- Compound gear in the middle of a toy's speed-up train; it turns freely on a fixed 1.5 mm steel pin.
- Heights in mm to the left of the gearbox's middle plane:
  - bosses round the pin, 3.2 across, face each other at 0.1 and 7.3;
  - it is driven by an acetal wheel with 26 teeth, 0.6 to 4.6, 11.1 away;
  - it drives an acetal pinion with 11 teeth, 2 to 7.1, 11.7 away;
  - the lid's inner wall is at 7.6.
- All teeth: module 0.6, 25 degrees, 0.12 backlash.
- Worst torque 0.068 Nm, either way; 2,800 rpm in normal play.
- Greased and enclosed. 200,000 a year.

Both tooth counts follow from the centres. The input side has 2 x 11.1 / 0.6 - 26 = 11 teeth, and the output side has 2 x 11.7 / 0.6 - 11 = 28.

The two sets stand one above the other. The 28-tooth wheel would run into the driving wheel if they shared a height, so it starts at 5.1 mm, 0.5 mm above that wheel's top.

The small end carries the larger force: 0.068 Nm at a 3.3 mm radius is 21 N, against 8 N at the rim of the large one. So the pinion is 4.8 mm wide and covers the driver's full face, while the large wheel needs only 1.8 mm.

A short hub at the top, 0.2 mm high, keeps the wheel's broad face off the lid. The gear is 6.8 mm long between bosses 7.2 mm apart, so it floats by 0.4 mm. The 1.7 mm bore runs freely on the pin.

Nylon suits, as both mates are acetal. It is one moulding with no insert.

CAD program (CadQuery, mm):

```python
"""Second gear."""

import math
import cadquery as cq

RUN = 0.2
PRESSURE, BACKLASH, DEDENDUM = math.radians(25), 0.12, 1.25
STAGES = [(0.8, 15, 11, 112), (0.6, 26, 11, 135), (0.6, 28, 11, 140), (0.6, 30, 11, 200)]  # module, wheel, pinion, direction to the next shaft: 22.4 to 1
PIN_D = 1.5
HUB_D = 3.2
SECOND_GEAR = (0.3, 5.1, 6.9, 7.1)


def polar(centre, radius, angle):
    return centre[0] + radius * math.cos(math.radians(angle)), centre[1] + radius * math.sin(math.radians(angle))


def teeth(stage, pinion, low):
    """Involute teeth with round roots; at this pressure angle the small pinions need no undercut."""
    module, count = STAGES[stage][0], STAGES[stage][1 + pinion]
    pitch = module * count / 2
    base, root, tip = pitch * math.cos(PRESSURE), pitch - DEDENDUM * module, pitch + module
    involute = lambda r: math.sqrt(max((r / base) ** 2 - 1, 0)) - math.acos(min(base / r, 1))
    half = lambda r: math.degrees((module * math.pi - BACKLASH) / (4 * pitch) + involute(pitch) - involute(r))
    at = lambda r, way, tooth: polar((0, 0), r, 360 * tooth / count + way * half(r))
    foot = root + 0.35 * module
    start = max(base, foot)
    middle = (start + tip) / 2
    outline = cq.Workplane("XY", origin=(0, 0, low)).moveTo(*at(start, -1, 0))
    for k in range(count):
        outline = (
            outline.threePointArc(at(middle, -1, k), at(tip, -1, k))
            .lineTo(*at(tip, 1, k))
            .threePointArc(at(middle, 1, k), at(start, 1, k))
        )
        if base > foot:
            outline = outline.lineTo(*at(foot, 1, k))
        outline = outline.threePointArc(at(root, 0, k + 0.5), at(foot, -1, k + 1))
        if base > foot:
            outline = outline.lineTo(*at(start, -1, k + 1))
    return outline.close()


bottom, step, shoulder, top = SECOND_GEAR
pinion = teeth(1, True, bottom).extrude(step - bottom)
wheel = teeth(2, False, step).extrude(shoulder - step)
hub = cq.Workplane("XY", origin=(0, 0, shoulder)).circle(HUB_D / 2).extrude(top - shoulder)

result = pinion.union(wheel).union(hub).faces(">Z").workplane().hole(PIN_D + RUN)
```
